One shaft drives the two support blades at the sides of a small robot, passing through both hollow rear axles. From the robot's middle, a drive hub grips it with an M5 screw through its centre at 65.5 mm to the right. The blade hubs are held by M5 screws at 265 mm on each side, parallel to the first but 1 mm off centre, to opposite sides, so that a blade goes on one way only. The drive hub's bore is 12.03 mm. The blade hubs' bores are 12.05 mm and end at 278 mm. The shaft runs in 12 mm polymer bushes and is pushed in from one end through four 12 mm lip seals. The drive's clutch slips at 42 N m, all of which may reach one blade. Mud and water get to the ends. Thirty are needed yearly.

The bushes and seals fix the diameter at 12 mm, so strength has to come from the material. At a screw hole, even if I count the hole as 7 mm wide throughout, 42 N m gives about 285 MPa of shear. 42CrMo4, bought quenched and tempered to a yield of 750 MPa, yields in shear at about 430. Edges of the holes see more, so mild steel is out.

I start from ground bar, which already suits bushes and seals, and only face, chamfer and drill it. It is 554 mm long, 1 mm short of the bottom of each blade hub. The ends have 1 mm chamfers. The three 5.1 mm holes are countersunk on both sides, the drive hub's to 7 mm and the two off-centre ones to 8.4 mm; a sharp edge would cut the seal lips as the shaft is pushed through. At the outer flank of the off-centre holes the shaft's surface lies 1.16 mm below its crown, so 7 mm countersinks would miss it and leave about 2.5 mm of each rim sharp. At 8.4 mm the chamfer is still 0.27 mm wide there. Measured across the shaft these countersinks are only 6.4 mm wide, so the 7 mm that I count for strength covers them. Nickel plating slows rust; it may be 0.01 mm thick at most, since the drive hub's bore is only 0.03 mm larger than the bar. So thin a layer has pores, through which the steel can rust where mud and water get to it, so the shaft's ends must be greased each time a blade goes on.

CAD program (FreeCAD, mm):

```python
"""Cross shaft."""

import FreeCAD as App
import Part
from FreeCAD import Vector

SHAFT_D, SHAFT_HALF = 12, 277
THUMB_X = 265
THUMB_OFFSET = 1
GEAR_X = 46
CROSS_SCREW = 19.5


def holes(places, d, depth):
    return [Part.makeCylinder(d / 2, depth, Vector(x, SHAFT_D / 2, z), Vector(0, -1, 0)) for x, z in places]


def mouths(places, d, size):
    cones = []
    for x, z in places:
        for side in (1, -1):
            base = Vector(x, side * (SHAFT_D / 2 - size), z)
            cones.append(Part.makeCone(d / 2, d / 2 + size, size, base, Vector(0, side, 0)))
    return cones


CROSS_HOLES = [(-THUMB_OFFSET, -THUMB_X), (THUMB_OFFSET, THUMB_X), (0, GEAR_X + CROSS_SCREW)]
CROSS_MOUTH_D, THUMB_MOUTH_D = 7, 8.4

shaft = Part.makeCylinder(SHAFT_D / 2, 2 * SHAFT_HALF, Vector(0, 0, -SHAFT_HALF))
shaft = shaft.makeChamfer(1, [e for e in shaft.Edges if isinstance(e.Curve, Part.Circle)])
shaft = shaft.cut(holes(CROSS_HOLES, 5.1, SHAFT_D))
# Countersunk so that they pass the seals' lips; deeper at the off-centre holes, where the shaft's surface falls away
shaft = shaft.cut(mouths(CROSS_HOLES[:2], 3, (THUMB_MOUTH_D - 3) / 2))
shaft = shaft.cut(mouths(CROSS_HOLES[2:], 3, (CROSS_MOUTH_D - 3) / 2))

result = shaft
Part.show(result)
```
